Job: join a cabinet wire to one end of a contactor's coil (380 V, 29 mA). Datum: y outward from the coil's axis, z forward from the terminal's seat.
- It is pushed inward into a plastic tower, along a groove 10.3 mm wide and 1.2 mm high, from y 34 to y 19.5. Behind the seat, a pocket 6.3 mm wide and 2.8 mm deep is free.
- Clamp: M3.5 x 0.6 screw at y 29.2, driven from the front with 0.8 N·m; washer 7.8 x 9.6 mm.
- The coil's lead is soldered on between y 19.5 and 20.9, at about z 6 for the winding's start and z 9 for its finish. The way there is 8.9 mm wide up to z 6.
- Once the coil is fitted, a housing wall stands at y 21.1, in front of z 6.6.
- A pull on the wire must not draw the terminal out.
- 600,000 a year.

The clamp lies flat while the solder point stands 6 or 9 mm forward of it, so the terminal is an L bent from 1.2 mm strip. Brass takes a thread, a bend and solder; tin keeps it solderable.

The pad is 10.1 mm wide, with a barb of 0.3 mm on each edge that bites about 0.2 mm into the groove. A collar drawn 1.1 mm out of the back gives 2.3 mm of thread, nearly four turns, where the bare strip would give two.

The upright limb is 8 mm wide up to z 4.5 and then narrows to a 2.4 mm tag, which heats quickly under the iron. The tag ends at z 10.2, behind the housing's wall. If the barbs slip, it meets the wall after about 0.4 mm, so a tug on the wire can't pull the terminal out.

The part in build123d (millimetres):

```python
"""Coil terminal. An L whose barbed pad is pressed into a tower; its solder tag lies under the housing's wall, which bars a pull."""

from build123d import *

SCREW_D = 3.5
STRIP_T = 1.2
PAD_W = 8
COLLAR_H = 1.1
BARB_L = 0.9
COIL_SEAT, COIL_SCREW_Y, COIL_PAD, COIL_PAD_W = 15.8, 29.2, (23.5, 33.5), 10.1
COIL_BARBS = ((25.8, 0.3),)
TAG_Y, TAG_W, TAG_ROOT, TAG_Z, TAG_R = 19.5, 2.4, 20.3, 26, 2  # solder tag
UP = (Align.CENTER, Align.CENTER, Align.MIN)
DOWN = (Align.CENTER, Align.CENTER, Align.MAX)
CUT = Mode.SUBTRACT


def slab(width, y0, y1, z0, z1, mode=Mode.ADD):
    """A box centred across x, between limits in y and z."""
    with Locations((0, (y0 + y1) / 2, z0)):
        Box(width, y1 - y0, z1 - z0, align=UP, mode=mode)


def symmetric(half):
    """Corners (u, v, radius) of an outline, from those of its right half."""
    return half + [(-u, v, r) for u, v, r in reversed(half)]


def barbed(width, start, end, barbs):
    """The right edge of a strip that is pressed into a groove, start first."""
    teeth = [(width / 2 + out, y - back, 0) for y, high in barbs for out, back in ((0, BARB_L), (high, 0), (0, 0))]
    return [(width / 2, start, 0.6), *teeth, (width / 2, end, 0.6)]


def outline(corners):
    with BuildSketch() as face:
        Polygon(*[c[:2] for c in corners], align=None)
        for u, v, radius in corners:
            if radius:
                fillet(face.vertices().sort_by_distance((u, v, 0))[0], radius)
    return face.sketch


def collar():
    """An extruded collar behind a strip, tapped M3.5: nearly four turns of thread."""
    Cylinder((SCREW_D + STRIP_T) / 2, COLLAR_H, align=DOWN)
    Cylinder(SCREW_D / 2, 2 * STRIP_T, mode=CUT)


COIL_PAD_SIDE = barbed(COIL_PAD_W, *COIL_PAD, COIL_BARBS)


def make_flat(corners, thickness, eye=None):
    with BuildPart() as flat:
        with BuildSketch():
            add(outline(corners))
            if eye:
                add(outline(eye), mode=CUT)
        extrude(amount=thickness)
    return flat.part


tag, shoulder, foot = TAG_Z - COIL_SEAT, TAG_ROOT - COIL_SEAT, TAG_Y + STRIP_T
with BuildPart() as terminal:
    with BuildSketch(Plane.YZ):
        add(outline([(TAG_Y, 0, TAG_R + STRIP_T), (COIL_SCREW_Y, 0, 0), (COIL_SCREW_Y, STRIP_T, 0), (foot, STRIP_T, TAG_R),
                     (foot, shoulder, 0), (TAG_Y, shoulder, 0)]))
    extrude(amount=PAD_W / 2, both=True)
    slab(TAG_W, TAG_Y, foot, shoulder, tag)
    add(make_flat(symmetric(COIL_PAD_SIDE), STRIP_T))
    with Locations((0, COIL_SCREW_Y)):
        collar()

result = terminal.part
```
